- This piece reaches over a driven, steered wheel and joins the upright leg beside the tyre to the steering spindle above it.
- Datum: the steering axis, which passes through the tyre's middle; heights from the ground.
- Tyre: 320 mm diameter, 110 mm wide.
- Spindle: flange 69 mm across and 8 mm thick, seated at 350 mm height, with four 9 mm holes on a 52 mm circle for M8 × 25 bolts.
- Leg: 100 mm wide and 20 mm thick, standing 65 to 85 mm inboard of the axis. Its upper end has four M8 threads in a row, 12 and 36 mm to each side of the middle. Its length can be cut to suit.
- Loads at the ground: 650 N upward, 400 N sideways, 660 N fore and aft.
- Wet grass and mud; 400 needed a year.

Between the tyre's top at 320 mm and the spindle's seat at 350 mm there is room for a flat plate. I use 20 mm, which leaves 10 mm over the tyre and gives the spindle's M8 bolts 17 mm of thread, about twice their diameter, as aluminium wants.

The plate is a 123 mm length sawn from 150 × 20 mm flat bar, so only the ends are cut. It runs from the leg's inner face to 38 mm beyond the axis, just past the spindle's flange. Four tapped holes take the spindle, and four 9 mm holes take the screws into the leg.

Side force and wheel load bend the joint at the leg with 400 × 0.33 + 650 × 0.075 = 180 N m. Across the four holes that is 24 MPa, and each screw sees about 4.5 kN. The fore and aft force adds up to 1.5 kN. Tumbling takes off the burrs, and anodising protects the plate.

The model, in FreeCAD:

```python
"""Fork top. The origin is on the steering axis at the middle of the plate's thickness, 340 mm above the ground; y points outboard, away from the leg."""

import math
import FreeCAD as App
import Part
from FreeCAD import Vector


def cos(angle):
    return math.cos(math.radians(angle))


def grid(across, along, z=0):
    return [Vector(i * across / 2, j * along / 2, z) for i in (-1, 1) for j in (-1, 1)]


def ring(diameter, z=0):
    return grid(diameter * cos(45), diameter * cos(45), z)


CLEAR = {3: 3.4, 4: 4.5, 5: 5.5, 6: 6.6, 8: 9, 10: 11, 12: 13.5}
MOTOR_OFFSET = 65
FORK_T = 20
FORK_LENGTH = 150
FORK_OVER = 38
LEG_SCREW_X = (-36, -12, 12, 36)
SPINDLE_PCD = 52


def holes(diameter, points, length=70):
    """Holes that reach to both sides of each point."""
    return [Part.makeCylinder(diameter / 2, length, p - Vector(0, 0, length / 2)) for p in points]


FORK_INNER = MOTOR_OFFSET + FORK_T


def make_fork_top():
    top = Part.makeBox(FORK_LENGTH, FORK_OVER + FORK_INNER, FORK_T,
                       Vector(-FORK_LENGTH / 2, -FORK_INNER, -FORK_T / 2))
    top = top.cut(holes(8, ring(SPINDLE_PCD)))  # tapped M8
    top = top.cut(holes(CLEAR[8], [Vector(x, FORK_T / 2 - FORK_INNER, 0) for x in LEG_SCREW_X]))
    return top


result = make_fork_top()
Part.show(result)
```
